Seal the rear cover of a robot joint against dust and splashes, IP54.

The joint's housing ends in a flat, machined ring face, 134 mm inside and 140 mm outside. The cover is printed nylon, so its rim is less flat. It has the same 140 mm outside and a lip of 133.4 mm that enters the housing by 3 mm. Three M3 screws on a 77 mm circle pull the cover against solid posts, which fix the gap between the two faces at 2 mm.

The seal must not show beyond the 140 mm outside. Technicians take the cover off to reach the electronics and put it back with the same seal. We need 120 a year.

The posts fix the gap, so the screws can't be tightened to make up for a hard seal. It has to be soft enough to follow an uneven printed rim and to spring back after the cover has been off.

Closed-cell foam does both and doesn't soak up water. It is 3 mm thick when free, and the 2 mm gap squeezes it by a third. That leaves room for the rim's unevenness before any spot loses contact.

The ring lies on the housing's face from its inner edge, 134 mm, out to 138.5 mm. It slips over the cover's 133.4 mm lip with 0.3 mm to spare all round, so the lip centres it during fitting. The ring's area is only 963 mm²; even at 0.1 MPa the three screws share 96 N.

The ring stops short of the face's outer edge so that it doesn't show. A ring of the full 140 mm, pushed to one side of the lip, would stand 0.3 mm beyond the cover's outside, and the squeezed foam would bulge a little further. The outside of 138.5 mm sets the edge back by 0.75 mm and leaves a ring 2.25 mm wide. Pushed aside, its edge is still 0.45 mm inside the cover's. Foam squeezed by a third widens by about a ninth, here 0.25 mm; even if all of that goes outward, 0.2 mm is left.

It is cut flat from sheet, with no tool.

The part in CadQuery (millimetres):

```python
"""Large gasket. Closed-cell foam, drawn unsqueezed; the cap presses it by a third."""

import cadquery as cq

# A joint lies along Z with its output toward +Z. Z = 0 is the face of the next link; the housing's branch points along +X.
barrel = 140
rear = -140
GASKET_T = 2
GASKET_FREE = 3
GASKET_INSET = 0.75  # keeps the ring within the cap's outside, even pushed aside and squeezed

result = (
    cq.Workplane("XY", origin=(0, 0, rear - GASKET_T / 2 - GASKET_FREE / 2))
    .circle(barrel / 2 - GASKET_INSET)
    .circle((barrel - 6) / 2)
    .extrude(GASKET_FREE)
)
```
